- Housing for a small spot lamp on a benchtop wire bonder. Two lamps light the bond site from about 160 mm away, and the operator aims them by hand.
- Light source: an LED module, 17.9 mm diameter × 12 mm, 3 W, with its lead at the back. The housing is its only heat sink, in still room air.
- Lead: 4.5 mm diameter, leaving at the rear through a bend relief with an M8 × 1 thread, 6 mm long.
- Support: a ball stud at the side, square to the lamp's axis. Its M4 thread is 5 mm long, and the ball's centre lies 16 mm from the stud's seat. A hexagon for tightening it, 8 mm across flats, rises 3 mm from the seat.
- Loads: the lamp's own weight and the push of a hand.
- The bench is clean: no grease and no flaking coating.
- 120 a year, two per machine.

Everything but the stud lies on one axis, so the body is turned from 6061-T6 bar, which conducts the LED's heat along its length. One flat is milled afterwards, and the body is anodised, which doesn't flake.

- **Front pocket, 18 × 14 mm.** The 12 mm module is glued to its floor, as the lamp points down; there the heat passes over, and its lens lies 2 mm back from the rim, out of harm.
- **Outside.** 23 mm diameter, tapering to 14.5 mm, 96 mm long. Its plain surface of about 6,400 mm² would run some 47 K above the room (3 W / (10 W/m²K × 0.0064 m²)). That is 67 °C in a room at 20 °C, and metal burns a hand that holds it for 10 s from about 55 °C. So the body carries the hot-surface sign, 12 mm high, on both sides, a quarter turn from the stud: the same body hangs left and right of the head, and shows the operator one side or the other. The signs are laser-marked in the anodised coat, where nothing can peel off. A warm lamp is aimed by its plastic bend relief, which stands 36 mm out behind.
- **Nine grooves,** 1.5 mm wide, add over half as much surface again. Such narrow grooves pass little air, so I count them as a margin.
- **Stud flat,** 8 mm from the axis and 21 mm wide. The M4 hole has 4.5 mm of thread before it breaks into the 7 mm bore. The stud's tip stands 0.5 mm into that bore, which still passes the 4.5 mm lead. The stud's hexagon, 9.24 mm across its corners, can't turn in a flat 9 mm wide; 21 mm also lets an 8 mm open spanner, about 19 mm across its head, lie on the flat. The flat runs over three of the grooves, but the hexagon seats on the 14.2 mm of plain land between them.
- **Rear thread,** M8 × 1, 8 mm deep, takes the relief's whole 6 mm thread.

The model, in CadQuery:

```python
"""Lamp body."""

import cadquery as cq

LAMP_L = 96
LAMP_D = 23
LAMP_STUD_AT = 68
LAMP_FLAT = 8
LAMP_FLAT_W = 21  # clears an 8 mm open spanner on the stud
GROOVE_D, GROOVE_W, FIN_PITCH, FIN_ROWS = 14, 1.5, 4.8, [(29, 7), (73.5, 2)]  # first groove and count
LED_D, LED_DEPTH, LAMP_BORE, BOOT_THREAD_L = 18, 14, 7, 8

# (diameter, z)
profile = [
    (LED_D, 0), (LAMP_D - 1, 0), (LAMP_D, 0.5), (LAMP_D, 50), (20, LAMP_STUD_AT + 5), (16, LAMP_STUD_AT + 15), (14.5, LAMP_L),
    (LAMP_BORE, LAMP_L), (LAMP_BORE, LED_DEPTH), (LED_D, LED_DEPTH),
]
lamp = (
    cq.Workplane("XZ")
    .polyline([(d / 2, z) for d, z in profile])
    .close()
    .revolve(360, (0, 0, 0), (0, 1, 0))
)

# M8 x 1 for the boot
lamp = lamp.cut(cq.Workplane("XY", origin=(0, 0, LAMP_L)).circle(8 / 2).extrude(-BOOT_THREAD_L))

for z in [first + k * FIN_PITCH for first, count in FIN_ROWS for k in range(count)]:  # cooling grooves
    groove = (
        cq.Workplane("XY", origin=(0, 0, z))
        .circle((LAMP_D + 1) / 2)
        .circle(GROOVE_D / 2)
        .extrude(GROOVE_W)
    )
    lamp = lamp.cut(groove)

flat = cq.Workplane("XY", origin=(-LAMP_D, 0, LAMP_STUD_AT)).box(
    LAMP_D - LAMP_FLAT, LAMP_D, LAMP_FLAT_W, centered=(False, True, True)
)
stud_hole = cq.Workplane("YZ", origin=(-LAMP_FLAT, 0, LAMP_STUD_AT)).circle(4 / 2).extrude(LAMP_FLAT)

# After anodising, hot-surface signs 12 high are laser-marked at z = 15, facing y and -y
result = lamp.cut(flat).cut(stud_hole)
```
